A board behind seven module bays connects 220 V mains and 250 A at 48 V. Define its outline, thickness and power holes. Datum: middle of the shelf's lower edge, seen from the front; x right, z up; mm.

- Sockets: x -162.5, -67.5, 27.5, 122.5 at z 23.2; the last three again at z 66.9. From each centre: M3 screws (7.5,±14.5); DC pins, 2.8 holes, (7.5,±2.75)(16,±2.75); mains pins, 2.0 holes, (-10,0)(-18,±4.5), except at (-67.5,66.9).
- Terminals, 18 square with 11 mm sleeves: x -24.5, 70.5, 165.5 at z 94.6; x -71.5, 23.5, 118.5 at z 140.6; x -160 at z 110, 135, 160.
- Cooling air comes through at x -138 to -101, -43 to -6, 52 to 89 and 147 to 184, z 6 to 84. Each module with mains pins also blows through two openings, 21 wide and 7.5 high, centred (-10.5,±13) from its socket, in a wall 12.8 in front of the board.
- Case inside: x ±219.8, z 1.2 to 175.8.
- Each module pushes with 80 N. Sockets must be aligned to the modules at assembly.
- 1,500 a year.

Sockets and air share the lower half, so the board is a comb. A band from z 83 to 172 carries all nine power terminals. Four fingers, 60 wide, hang from it to z 3 and hold the sockets. The 35 mm gaps between them lie in line with the main air outlets and cover all but about 2 mm of their width. The two small openings at each mains socket, about a fifth of a module's outlet area, face the fingers instead; their air has to turn sideways through the 12.8 mm between wall and board.

The material is FR4, the usual laminate for press-fit pins, 3.2 mm thick. Two screws at every socket take the 80 N push close to where it arises, 40 N each, so the fingers need not carry it up to the band.

The M3 screws have 3.7 mm holes. That 0.35 mm of play all round lets the board follow modules pushed into the bays before it is tightened.

Corners are rounded to 2 mm for the router. The band ends at x 180, 5.5 mm beyond the last terminal's block.

The part in CadQuery (millimetres):

```python
"""Backplane, drawn flat: x is the brief's x, y is its z (up). The rear face is at z 0; the front face, towards the modules, is at z 3.2."""

import cadquery as cq

SHEET = 1.2
BAY_PITCH = 95
BAY_H = 42.5
BAY_X = [BAY_PITCH * (k - 1.5) for k in range(4)]
ROW_Z = [SHEET, SHEET + BAY_H + SHEET]
DECK_Z = ROW_Z[1] + BAY_H + SHEET  # top of the sheet above the bays
RECTIFIER_BAYS = [(x, ROW_Z[0]) for x in BAY_X] + [(x, ROW_Z[1]) for x in BAY_X[2:]]
CONTROLLER_BAY = (BAY_X[1], ROW_Z[1])
BAYS = RECTIFIER_BAYS + [CONTROLLER_BAY]
AIR_X = 23
SOCKET_X = -20
SOCKET_Z = 22
SOCKET_EARS = [(7.5, s * 14.5) for s in (-1, 1)]
DC_PINS, DC_HOLE = [(x, z) for x in (16, 7.5) for z in (-2.75, 2.75)], 2.8  # two for each pole
AC_PINS, AC_HOLE = [(-10, 0), (-18, 4.5), (-18, -4.5)], 2  # earth, L, N
BOARD_T = 3.2
BOARD_Z = (3, 83, 172)
FINGER_X, BAND_RIGHT = (-54, 6), 180  # the air passes between the fingers
BOARD_HOLES = [(x + SOCKET_X + dx, z + SOCKET_Z + dz) for x, z in BAYS for dx, dz in SOCKET_EARS]
BOARD_HOLE = 3.7  # for M3: the backplane is set by dummy modules before it is screwed tight
BUSH_SLEEVE = 11
MAINS_POSTS = [(-160, 110 + 25 * k) for k in range(3)]  # earth, N, L
BAR_T = 3
LOW_POST = 20
HIGH_POST = 35
RETURN_Z, LIVE_Z = DECK_Z + LOW_POST, DECK_Z + HIGH_POST
TAP_BOLT = 17
RETURN_TAPS = [(x + AIR_X, RETURN_Z + BAR_T - TAP_BOLT) for x in BAY_X[1:]]
LIVE_TAPS = [(x + sum(FINGER_X) / 2, LIVE_Z + TAP_BOLT) for x in BAY_X[1:]]

left = BAY_X[0] + FINGER_X[0]
fingers = (
    cq.Workplane("XY")
    .pushPoints([(x + FINGER_X[0], BOARD_Z[0]) for x in BAY_X])
    .rect(FINGER_X[1] - FINGER_X[0], BOARD_Z[1] - BOARD_Z[0], centered=False)
    .extrude(BOARD_T)
)
board = (
    cq.Workplane("XY")
    .moveTo(left, BOARD_Z[1])
    .rect(BAND_RIGHT - left, BOARD_Z[2] - BOARD_Z[1], centered=False)
    .extrude(BOARD_T)
    .union(fingers)
    .edges("|Z")
    .fillet(2)
)

dc_holes = [(x + SOCKET_X + dx, z + SOCKET_Z + dz) for x, z in BAYS for dx, dz in DC_PINS]
ac_holes = [(x + SOCKET_X + dx, z + SOCKET_Z + dz) for x, z in RECTIFIER_BAYS for dx, dz in AC_PINS]
for points, diameter in [
    (BOARD_HOLES, BOARD_HOLE),
    (RETURN_TAPS + LIVE_TAPS + MAINS_POSTS, BUSH_SLEEVE),
    (dc_holes, DC_HOLE),
    (ac_holes, AC_HOLE),
]:
    holes = cq.Workplane("XY").pushPoints(points).circle(diameter / 2).extrude(BOARD_T)
    board = board.cut(holes)

result = board
```
